A ring is needed to hold the magnets of an outer-rotor motor and close their magnetic circuit. It spins at up to 14,800 rpm in the open, in dry weather. Stations z are along the axis from the mounting face.

- Fourteen magnets of 0.83 g bond inside it, z = 12 to 26 mm, with outer faces at radius 16.27. Half a pole's flux, about 23.5 µWb, returns each way through the ring.
- At the front a cap's aluminium spigot, 32.65 mm across and 31 mm inside, enters from z = 29.2 back to 25, the last 1 mm as a comb with its teeth between the magnets. It carries the ring and takes 0.38 N m from it.
- At the rear a fixed skirt of 35 mm diameter ends at z = 9.3. The rotor has 0.1 mm of end play.
- The surrounding nacelle is 45 mm inside.
- Quantity: 5,000 a year.

The ring has to carry flux, so it is mild steel. At 1.2 mm of wall, 23.5 µWb through 1.2 × 14 mm is 1.4 T, which leaves margin before saturation.

Strength is no issue. Each magnet pushes outward with 0.83 g × 15.3 mm × (1,550 rad/s)² = 30 N, which adds about 4 MPa of hoop stress over the magnets' length. The press fit on the spigot loads the ring more. Its 0.05 mm is a strain of 0.15%, of which the thin aluminium takes four fifths; the rest puts about 60 MPa on average into the steel, which yields at 235.

I turn it from tube, inside and outside in one chucking, so that wall and balance stay even. Black coating keeps rust off.

The 32.6 mm bore leaves 0.03 mm for the magnets' bond and grips the spigot with 0.05 mm of interference. The outside is 35 mm, flush with the skirt. The ring starts at z = 9.9, so 0.6 mm stays open behind it, less the end play. Both ends of the bore have 0.3 mm lead-ins, and the front outer edge is broken at the seam with the cap.

The part in build123d (millimetres):

```python
"""Can."""

from build123d import *

BODY_D = 35
LEAD_IN = 0.3
CAN_Z, CAN_END = 9.9, 29.2
CAN_BORE = 32.6
SEAM_L, SEAM_DEPTH = 0.4, 0.2


def half_section(points):
    """A closed outline of (radius, z) points, to be revolved."""
    with BuildSketch(Plane.XZ) as section:
        with BuildLine():
            Polyline(*points, close=True)
        make_face()
    return section.sketch


outside, bore = BODY_D / 2, CAN_BORE / 2
with BuildPart() as can:
    revolve(half_section([
        (bore + LEAD_IN, CAN_Z), (outside, CAN_Z), (outside, CAN_END - SEAM_L), (outside - SEAM_DEPTH, CAN_END),
        (bore + LEAD_IN, CAN_END), (bore, CAN_END - LEAD_IN), (bore, CAN_Z + LEAD_IN),
    ]), Axis.Z)

result = can.part
```
